Every air cylinder leaving the works must state its type, bore, stroke and highest pressure, readable years later when seals are ordered.

- It goes on a hard-anodised aluminium tube, 132 mm in diameter, with 108 mm exposed between the end covers.
- Four lines of text, 3 mm high or more, must be readable from one side without walking round the tube.
- Expect greasy hands, wiping with cleaner and up to 60 °C.
- The data changes with each batch.
- 12,000 a year.

Batch data is easiest to print on a separate piece, so this is a plain self-adhesive rectangle, overprinted before it is applied. PET film resists grease and wiping better than paper. At 0.2 thick it bends easily to the tube's 66 mm radius.

It is 40 long along the tube and 20 round it. Four lines of 3 mm text with gaps need about 17. The 20 mm covers only 17° of the circumference, so all lines face the reader. The length leaves ample tube on both sides, so placing it needs no jig.

A steel-rule die cuts the rectangle; there are no holes or shaped edges to pay for.

CAD program (CadQuery, mm):

```python
"""Label."""

from math import degrees
import cadquery as cq

BARREL_D = 132
LABEL_L, LABEL_W, LABEL_T = 40, 20, 0.2
LABEL_WRAP = degrees(2 * LABEL_W / BARREL_D)

label = (
    cq.Workplane("XZ")
    .moveTo(BARREL_D / 2, 0)
    .rect(LABEL_T, LABEL_L, centered=(False, True))
    .revolve(LABEL_WRAP, (0, 0, 0), (0, 1, 0))
)

result = label
```
